A live insect of 5 to 20 g is held by its back while it walks on a ball. This part is what its back is fixed to. Origin at the middle of the part's underside, z up, x along the insect, in mm.

- The insect is stuck on with double-sided foam tape, 15 wide and 0.8 thick. Nothing may press into its body.
- An upright M3 rod carries the part from above, on the z axis, and must not work loose.
- Ball: 40 diameter. In the lowest setting its centre is 24.5 below the origin and 2 toward −x. The part and its tape must stay clear of it.
- Legs need free space at both sides.
- Five a year, for a dry laboratory.

An insect's back is arched, and a flat pad would touch it along a single line. So I bend a short strip into a shallow roof. It has a flat of 6 in the middle and a wing at each end that slopes down by 30 degrees, with an inside radius of 6 and 6 of straight beyond the bend. The tape makes up the rest of the fit.

The strip is 15 wide, like the tape, which leaves the legs free on both sides. The wing tips hang 3.8 below the middle. In the lowest setting the nearer one still clears the ball by 2.6, or by 1.8 with the tape on.

It is laser-cut from 2 mm 5052 sheet. A 4.2 hole in the flat takes a clinch nut, pressed in from above, which gives the rod more thread than the sheet could. The clinch nut alone wouldn't lock the rod, so the rod is screwed in until it is flush with the underside, no further, and a plain M3 nut is tightened down on the clinch nut. The hole comes within 1 mm of the bends, so I drill it after bending to keep it round.

The part in OpenSCAD (millimetres):

```openscad
// Saddle.

$fn = 96;

CLINCH_HOLE = 4.2;
SHEET = 2;
ARCH_W = 15;
SADDLE_FLAT = 6;
SADDLE_R = 6;
SADDLE_ANGLE = 30;
SADDLE_WING = 6;

eps = 0.01;

function reversed(points) = [for (i = [len(points) - 1 : -1 : 0]) points[i]];

function mirrored(points) = [for (p = points) [-p.x, p.y]];

// One face of the bent sheet, from the end of the flat round the bend to the tip of the wing.
function half_face(radius) =
    let (steps = ceil($fn * SADDLE_ANGLE / 360))
    let (bend = [for (i = [0 : steps])
        let (a = SADDLE_ANGLE * i / steps)
        [SADDLE_FLAT / 2 + radius * sin(a), radius * cos(a) - SADDLE_R]])
    concat(bend, [bend[steps] + SADDLE_WING * [cos(SADDLE_ANGLE), -sin(SADDLE_ANGLE)]]);

function face(radius) = concat(reversed(mirrored(half_face(radius))), half_face(radius));

// The edge view of bent sheet: the underside runs left to right, and the metal lies above it.
module strip() {
    polygon(concat(face(SADDLE_R), reversed(face(SADDLE_R + SHEET))));
}

module saddle() {
    difference() {
        rotate([90, 0, 0])
            linear_extrude(height = ARCH_W, center = true)
                strip();
        translate([0, 0, -eps])
            cylinder(h = SHEET + 2 * eps, r = CLINCH_HOLE / 2);
    }
}

saddle();
```
